A sealed junction box for encoder cables has to stand upright on a robot's turret. It weighs about 2 kg with its plugs, which point down and need room for their cables to bend. The turret offers a machined pad of 60 x 56 mm with two M8 taps, 26 mm apart and 4 mm in front of the pad's middle. The box's back lies in a vertical plane 28 mm behind that middle and faces forward. Its two fixing holes, for M6 screws put in from inside the box, are on the centre line at 218 and 310 mm above the pad. The turret starts and stops hard all day in dusty air. 300 a year.

The box must stand high above a small pad, so an L of bent plate is the simplest support: one laser cut and one bend, in S235, painted.

Shaking sets the thickness. The upright is 48 mm wide and 10 thick. With 2 kg at about 266 mm it has a stiffness of 134 N/mm and swings at about 41 Hz, well above the slow sway of an arm. At 5 mm it would drop to 15 Hz.

The same 10 mm gives the M6 threads a full hold, so the box is screwed on from inside without nuts behind. The foot is 64 mm deep and has two 9 mm holes. The inner bend radius of 12 mm ends 20 mm short of their centres, which leaves room for screw heads and key. The upright ends at 325 mm, just above the top fixing.

CAD program (FreeCAD, mm):

```python
"""Box bracket."""

import math

import FreeCAD as App
import Part
from FreeCAD import Vector

CLEARANCE = {3: 3.4, 4: 4.5, 5: 5.5, 6: 6.6, 8: 9, 10: 11, 12: 13.5, 16: 17.5, 20: 22}

BRACKET_SCREWS = [(-13, 4), (13, 4)]
BOX_FIXING = [(0, -48), (0, 44)]
BRACKET_SHEET, BRACKET_BEND, BRACKET_WIDTH, BRACKET_BOX_AT = 10, 12, 48, 266
BRACKET = [(-38, 325), (-38, 0), (26, 0)]

(back, height), (_, bottom), (front, _) = BRACKET
x = -BRACKET_WIDTH / 2
outer = BRACKET_BEND + BRACKET_SHEET
bend_y, bend_z = back + outer, bottom + outer


def bend_point(radius):
    """Middle of the bend's arc with this radius."""
    d = radius * math.sqrt(0.5)
    return Vector(x, bend_y - d, bend_z - d)


# Side profile of the bent sheet
p1 = Vector(x, back, height)
p2 = Vector(x, back, bend_z)
p3 = Vector(x, bend_y, bottom)
p4 = Vector(x, front, bottom)
p5 = Vector(x, front, bottom + BRACKET_SHEET)
p6 = Vector(x, bend_y, bottom + BRACKET_SHEET)
p7 = Vector(x, back + BRACKET_SHEET, bend_z)
p8 = Vector(x, back + BRACKET_SHEET, height)

profile = Part.Wire([
    Part.LineSegment(p1, p2).toShape(),
    Part.Arc(p2, bend_point(outer), p3).toShape(),
    Part.LineSegment(p3, p4).toShape(),
    Part.LineSegment(p4, p5).toShape(),
    Part.LineSegment(p5, p6).toShape(),
    Part.Arc(p6, bend_point(BRACKET_BEND), p7).toShape(),
    Part.LineSegment(p7, p8).toShape(),
    Part.LineSegment(p8, p1).toShape(),
])
bracket = Part.Face(profile).extrude(Vector(BRACKET_WIDTH, 0, 0))

# Clearance holes for M8 in the foot, M6 threads for the box in the upright
holes = [
    Part.makeCylinder(CLEARANCE[8] / 2, BRACKET_SHEET, Vector(sx, sy, bottom))
    for sx, sy in BRACKET_SCREWS
]
holes += [
    Part.makeCylinder(6 / 2, BRACKET_SHEET, Vector(-sx, back, BRACKET_BOX_AT + sz), Vector(0, 1, 0))
    for sx, sz in BOX_FIXING
]

result = bracket.cut(holes)
Part.show(result)
```
